An underhung crane's carriage consists of two upright plates, one on each side of the runway. This part ties them together at one end, below the runway. All four ends of the crane should take the same part.

- Datum: midway between the plates, on the line of their fixings; x from plate to plate, y along the runway, z up.
- Plates: inner faces at x ±75, with 9 mm holes at y 0, z −16 and 2.
- The runway's underside passes at z 36. Where there are guide rollers, the strips they run on hang to z 34, at x ±50 to 53.
- Some ends carry a dust extractor on the outer face: 15 kg, centred 220 mm out and 95 mm to one side, on M8 screws at x ±30, z −12.
- Some carry guide rollers there, on M8 screws at x ±30, z 20, with 1.4 kN across the runway.
- Fixings are reached from outside only.
- 20 a year, in a cleanroom.

Every fixing ends in this piece and is reached from outside, so it needs depth for threads in two directions. A solid bar gives that. I saw 60 × 25 mm bright stainless flat a little long and mill both ends square to 150 mm, as they set the plates' distance and hold them upright. Its drawn faces I leave as they are. Only drilling and tapping in a jig remain.

Each end has two M8 threads 20 mm deep, with 8.5 mm of steel on either side. Four M8 threads run through the face, so one bar serves an extractor, rollers, both or neither.

The 60 mm height puts the top at z 30, 6 mm under the runway and 4 mm under the rollers' strips. It also helps the extractor, which tips about the bar's lower edge with 15 × 9.81 × 0.22 = 32 N m. Its screws sit 18 mm above that edge and take a pull of 0.9 kN each, little for an M8.

The part in CadQuery (millimetres):

```python
"""Carriage end bar."""

import cadquery as cq


def grid(xs, ys):
    return [(x, y) for x in xs for y in ys]


def both(size):
    return -size, size


CARRIAGE_GAP = 150
BAR_T, BAR_H, BAR_SCREWS = 25, 60, (-16, 2)
ROLLER_BAR = (190, 50, 20)
BRACKET_SCREWS, ROLLER_BAR_SCREWS = [grid(both(30), [z]) for z in (-12, (BAR_H - ROLLER_BAR[2]) / 2)]  # in the end bar's face

bar = cq.Workplane("XY").box(CARRIAGE_GAP, BAR_T, BAR_H)
for end in ("<X", ">X"):
    bar = (
        bar.faces(end)
        .workplane(origin=(0, 0, 0))
        .pushPoints(grid([0], BAR_SCREWS))
        .hole(8, 20)
    )
bar = (
    bar.faces("<Y")
    .workplane(origin=(0, 0, 0))
    .pushPoints(BRACKET_SCREWS + ROLLER_BAR_SCREWS)
    .hole(8)
)

result = bar
```
